In a small air gripper this part turns air pressure into a push on two toggle links that close the jaws.

Depths from the cylinder's top face, jaws open:
- Bore 16, with an end stop at 3 and a floor at 58.3. The stroke is 10.3 and must end on that floor.
- Return spring: 12 outside, 10 inside, standing on a step at 74 and pressing up on the piston.
- Rod bush: 8 bore, from 74.5 to 84.5.
- Links: one on each side of a 3 mm pin at 95, in a fork 10 wide. Each link is 3 thick.
- A ring magnet, 15 x 8 x 4, centred at 32, shows the position to outside switches.
- O-ring 12 x 2; split guide ring 12.9 x 15.9 x 4.
- Air up to 0.69 MPa, oily or damp.

600 a year.

Damp air and a sliding rod point to stainless steel, and 303 turns well. Piston, rod and tail are one piece, 96 mm long, so nothing can work loose.

The piston is 15.6 in diameter and 14 long, from 34 to 48 deep when open. After 10.3 mm its underside meets the floor at 58.3. The guide ring's groove lies below the O-ring's and keeps the steel off the bore.

The 7.9 mm tail runs up to the end stop at 3. It also centres the magnet, which is glued on top of the piston with its middle at 32.

Below, the rod is 7.96 for the bush. Its end is milled to a 3 mm tongue, so tongue and two links fit the 10 mm fork. The pin's hole is 2.98 for a press fit. Full pressure pushes with 201 mm² x 0.69 = 139 N, about 9 MPa across the tongue at the hole.

CAD program (CadQuery, mm):

```python
"""Gripper piston, drawn with the jaws open. The cylinder's top face is at z = -164; depths count down from there."""

import math
import cadquery as cq

LEAD = 0.5  # lead-in chamfer
PRESS = 0.02  # seats of pins and outer rings are so much under size
PISTON_BORE = 16
PISTON_D = 15.6
SEAL_ROOT = 12.5
SEAL_W = 2.65
GUIDE_RING, RING_GROOVE = (12.9, 15.9, 4), 4.2  # split rings keep the pistons off their bores
SPIGOT_L = 3
GRIP_Z = (-304, -164)
GRIP_PISTON_Z = (-212, -198)
GRIP_ROD_D = 8
GRIP_SEAL_Z = -202
GRIP_RING_Z = -208.5
PIVOT_Y = 11
PIVOT_Z = -296
JAW_TAIL = (4.5, 24)
JAW_OPEN = 9.5
TONGUE = 3
LINK_L = 17
LINK_PIN = 3


def toggle(angle):
    """With the jaws open by that angle: y and z of a tail pin, and z of the rod's pin."""
    c, s = math.cos(math.radians(angle)), math.sin(math.radians(angle))
    y, z = PIVOT_Y + JAW_TAIL[0] * c - JAW_TAIL[1] * s, PIVOT_Z + JAW_TAIL[0] * s + JAW_TAIL[1] * c
    return y, z, z + math.sqrt(LINK_L**2 - y**2)


TAIL_Y, TAIL_PIN_Z, ROD_PIN_Z = toggle(JAW_OPEN)


def make_gripper_piston():
    z0, z1 = GRIP_PISTON_Z
    start, end = ROD_PIN_Z - 4, GRIP_Z[1] - SPIGOT_L
    rod_r, piston_r, spigot_r = (GRIP_ROD_D - 0.04) / 2, PISTON_D / 2, 7.9 / 2
    piston = (
        cq.Workplane("XZ")
        .polyline([
            (0, start),
            (rod_r - LEAD, start),
            (rod_r, start + LEAD),
            (rod_r, z0),
            (piston_r - LEAD, z0),
            (piston_r, z0 + LEAD),
            (piston_r, z1 - LEAD),
            (piston_r - LEAD, z1),
            (spigot_r, z1),
            (spigot_r, end - LEAD),
            (spigot_r - LEAD, end),
            (0, end),
        ])
        .close()
        .revolve(360, (0, 0), (0, 1))
    )

    # grooves for an O-ring and a guide ring
    for root, w, z in ((SEAL_ROOT, SEAL_W, GRIP_SEAL_Z), (GUIDE_RING[0], RING_GROOVE, GRIP_RING_Z)):
        groove = cq.Workplane("XY", origin=(0, 0, z - w / 2)).circle(PISTON_BORE).circle(root / 2).extrude(w)
        piston = piston.cut(groove)

    # tongue for the links, with the hole for their pin
    for s in (-1, 1):
        side = cq.Workplane("XY", origin=(s * (TONGUE / 2 + 6) / 2, 0, ROD_PIN_Z)).box(6 - TONGUE / 2, 12, 10)
        piston = piston.cut(side)
    pin = cq.Workplane("YZ", origin=(0, 0, ROD_PIN_Z)).circle((LINK_PIN - PRESS) / 2).extrude(TONGUE, both=True)
    return piston.cut(pin)


result = make_gripper_piston()
```
